This impeller drives a slurry pump that lifts sand and stones of up to 20 mm out of a tunnelling shaft, at 1,500 rpm with 191 Nm, and 450 Nm at starting. Measured forward from the pump's back plate, the shaft has a shoulder at 5 mm and then a 45 mm seat to 99 mm, with a round-ended key 14 mm wide and 50 mm long standing 3.5 mm proud, and an end washer clamps against the front; four screw heads stand 13.5 mm out of the back plate, 69 to 87 mm from the axis; the casing is at least 400 mm wide inside, and its tangential outlet, 84 mm in bore, is centred at 126 mm, and the edge of its pipe, which begins at 76 mm, reaches in there to 193 mm from the axis. Stones should mostly miss the vanes, the pull along the shaft should stay below 3 kN for the bearings' sake, and 12 are needed a year.

Stones pass best if the impeller stands back and only spins the slurry, so this is an open vortex type: a 380 mm shroud with four vanes, ending 95 mm from the back plate. Most of the outlet lies ahead of them. At least 10 mm stays free round the rim.

Pressure behind the shroud would push it forward. Eight back vanes, 15 mm high, run 5 mm off the back plate and spin that slurry too. I expect them to bring the thrust below 2 kN, still to be tested.

Thick vanes on both sides of a plate call for sand casting, in cast steel that can wear. Vanes are 22 mm wide and drafted 2°. Rim, hub ends and back vanes are turned, the keyway is broached, and the wheel is balanced. At 450 Nm the key presses the hub with 20 kN on 126 mm², 159 MPa.

CAD program (FreeCAD, mm):

```python
"""Impeller. z runs forward from the shroud's back, which lies 20 mm ahead of the pump's back plate."""

import math

import FreeCAD as App
import Part
from FreeCAD import Vector

CAST_STOCK = 4
IMPELLER_D = 380
IMPELLER_SHROUD = 20
IMPELLER_VANE = 60
IMPELLER_HUB = 90
IMPELLER_BORE = 45
IMPELLER_VANES = 4
BACK_VANES, BACK_VANE_H, BACK_VANE_W, BACK_VANE_R = 8, 15, 14, (100, 185)  # they spin the slurry behind the shroud, and so take its thrust off the bearings
KEY_W = 14
KEY_H = 9
KEY_SINK = 5.5
KEYWAY_W, KEYWAY_H = KEY_W + 0.04, KEY_H - KEY_SINK + 0.3
Z = Vector(0, 0, 1)


def keyed_bore(d, length, width=KEYWAY_W, height=KEYWAY_H):
    keyway = Part.makeBox(d / 2 + height, width, length, Vector(0, -width / 2, 0))
    return Part.makeCylinder(d / 2, length).fuse(keyway).removeSplitter()


def slot_wire(half, r, z):
    """A slot's outline along x, with its end arcs centred at -half and half."""
    return Part.Wire([
        Part.makeCircle(r, Vector(half, 0, z), Z, -90, 90),
        Part.makeLine(Vector(half, r, z), Vector(-half, r, z)),
        Part.makeCircle(r, Vector(-half, 0, z), Z, 90, 270),
        Part.makeLine(Vector(-half, -r, z), Vector(half, -r, z)),
    ])


def vane(length, width, height, taper=2):
    """A slot-shaped vane from z = 0 to height, drafted towards its tip."""
    half = (length - width) / 2
    draft = abs(height) * math.tan(math.radians(taper))
    return Part.makeLoft([slot_wire(half, width / 2, 0), slot_wire(half, width / 2 - draft, height)], True, True)


def impeller_blank(stock=CAST_STOCK):
    """An open, recessed impeller: vanes up, back vanes down."""
    inner, outer = BACK_VANE_R
    shroud = Part.makeCone(IMPELLER_D / 2 + stock, IMPELLER_D / 2 + stock - 1, IMPELLER_SHROUD)
    hub = Part.makeCone(IMPELLER_HUB / 2 + 4, IMPELLER_HUB / 2, IMPELLER_SHROUD + IMPELLER_VANE + stock)

    back_h = BACK_VANE_H + stock
    back_hub = Part.makeCone(IMPELLER_HUB / 2, IMPELLER_HUB / 2 - back_h * math.tan(math.radians(2)), back_h, Vector(0, 0, 0), Vector(0, 0, -1))
    back_vane = vane(outer - inner, BACK_VANE_W, -back_h).translated(Vector((inner + outer) / 2, 0, 0))
    back_vanes = [back_vane.rotated(Vector(0, 0, 0), Z, (i + 0.5) * 360 / BACK_VANES) for i in range(BACK_VANES)]

    front_vane = vane(158, 22, IMPELLER_VANE - 5).rotated(Vector(0, 0, 0), Z, -12).translated(Vector(105, 0, IMPELLER_SHROUD))
    front_vanes = [front_vane.rotated(Vector(0, 0, 0), Z, 45 + i * 360 / IMPELLER_VANES) for i in range(IMPELLER_VANES)]

    impeller = shroud.fuse(hub).removeSplitter()
    impeller = impeller.multiFuse([back_hub] + back_vanes).removeSplitter()
    impeller = impeller.multiFuse(front_vanes).removeSplitter()

    # roots of the vanes and of the back hub; the front hub's own root and the shroud's rims stay sharp
    roots = []
    for edge in impeller.Edges:
        z = edge.CenterOfMass.z
        if edge.BoundBox.ZLength > 0.01 or min(abs(z), abs(z - IMPELLER_SHROUD)) > 0.01:
            continue
        if isinstance(edge.Curve, Part.Circle) and edge.Curve.Radius > IMPELLER_HUB / 2 + 1:
            continue
        roots.append(edge)
    return impeller.makeFillet(3, roots)


length = BACK_VANE_H + IMPELLER_SHROUD + IMPELLER_VANE
back = Vector(0, 0, -BACK_VANE_H)
impeller = impeller_blank()
impeller = impeller.common(Part.makeCylinder(IMPELLER_D / 2, length, back))
impeller = impeller.cut(keyed_bore(IMPELLER_BORE, length).translated(back))

result = impeller.removeSplitter()
Part.show(result)
```
